Please design one bracket that holds a belt motor in two places of a marking head. Quantity: 1,600 a year.

Motor: 42 mm square, hung shaft down; four M3 threads, 4.5 deep, on a 31 mm square; pilot 22 × 2; shaft 20 long. Its pulley fills the height from 1 to 16 mm above the seat, with the belt's middle at 5.5.

Place one: standing on a 6 mm plate with two M4 threads, 16 apart, 25.5 mm in front of the shaft. Here the motor must shift 3 mm sideways to tension the belt. A cable chain passes behind the shaft, from 15 to 25 mm back, with its top 14 mm above the seat.

Place two: against a wall 30 mm from the shaft, with M4 screws coming through it, 33 apart, 9 mm above the seat's level.

The belt pulls the shaft with up to 100 N.

The shaft decides the height: 20 mm plus 1 mm of air puts the motor's face at 21. A 4 mm plate there leaves 1 mm over the pulley. A 9 mm thick leg along one edge serves both places, with upright slots for standing and M4 threads through it for the wall. Milled from an aluminium block, it takes three set-ups.

The slots are 3 mm longer than wide, for the belt's tension. A recess 2 mm deep seats their washers, so that an M4 × 25 reaches 5.2 mm into the 6 mm plate and not 3.2.

The motor's screw heads are sunk 2 mm into the plate from below. They end 16 mm above the seat and clear the chain by 2 mm.

On the wall, 100 N acts about 13 mm under the plate: 1.3 N m. The weakest section is where the recess meets the plate, with about 59 mm³, so 22 MPa. That is far below the alloy's yield.

The part in CadQuery (millimetres):

```python
"""Motor bracket."""

import cadquery as cq

CLEAR = {2: 2.4, 2.5: 2.9, 3: 3.4, 4: 4.5, 5: 5.5, 6: 6.6, 8: 9}  # ISO 273 clearance holes
COUNTERBORE = {2.5: 5, 3: 6, 4: 8, 5: 9.5, 6: 11, 8: 14.5}
LEAD_IN = 0.4
NEMA_17 = dict(holes=31, screw=3)
PILOT_D = 22
BRACKET_W, BRACKET_LEG, BRACKET_H, BRACKET_T, BRACKET_SLOTS, BRACKET_TAPS = 42, 9, 21, 4, 16, 33
BRACKET_SINK = 2  # the heads of the motor's screws are sunk, so that the cable chain passes under them
BRACKET_SEAT, BRACKET_SEAT_R, BRACKET_SEAT_Z = (32, 9.5), 6.5, 19  # a recess in the leg for the washers on its slots
TENSION = 3

half, leg = BRACKET_W / 2, -BRACKET_W / 2 - BRACKET_LEG
screw = NEMA_17["screw"]
top = cq.Workplane("XY", origin=(0, 0, BRACKET_H))
underside = cq.Workplane(cq.Plane((0, 0, BRACKET_H - BRACKET_T), (1, 0, 0), (0, 0, -1)))
front = cq.Workplane("XZ", origin=(0, leg, BRACKET_LEG))

# in place one these slots tension the belt
slots = (
    cq.Workplane("XY", origin=(0, leg + BRACKET_LEG / 2, 0))
    .rarray(BRACKET_SLOTS, 1, 2, 1)
    .slot2D(TENSION + 5, 5)
    .extrude(BRACKET_H)
)
seat = (
    cq.Workplane("XY", origin=(0, leg, BRACKET_SEAT_Z))
    .rect(BRACKET_SEAT[0], 2 * BRACKET_SEAT[1])
    .extrude(BRACKET_H - BRACKET_SEAT_Z)
    .edges("|Z")
    .fillet(BRACKET_SEAT_R)
)

result = (
    cq.Workplane("YZ")
    .polyline([
        (leg, 0),
        (-half, 0),
        (-half, BRACKET_H - BRACKET_T),
        (half, BRACKET_H - BRACKET_T),
        (half, BRACKET_H),
        (leg, BRACKET_H),
    ])
    .close()
    .extrude(BRACKET_W / 2, both=True)
    .copyWorkplane(top)
    .pushPoints([(0, 0)])
    .cskHole(PILOT_D, PILOT_D + 2 * LEAD_IN, 90)
    .copyWorkplane(underside)
    .rarray(NEMA_17["holes"], NEMA_17["holes"], 2, 2)
    .cboreHole(CLEAR[screw], COUNTERBORE[screw], BRACKET_SINK, BRACKET_T)
    .cut(slots)
    .cut(seat)
    .copyWorkplane(front)
    .rarray(BRACKET_TAPS, 1, 2, 1)
    .hole(4, BRACKET_LEG)
)
```
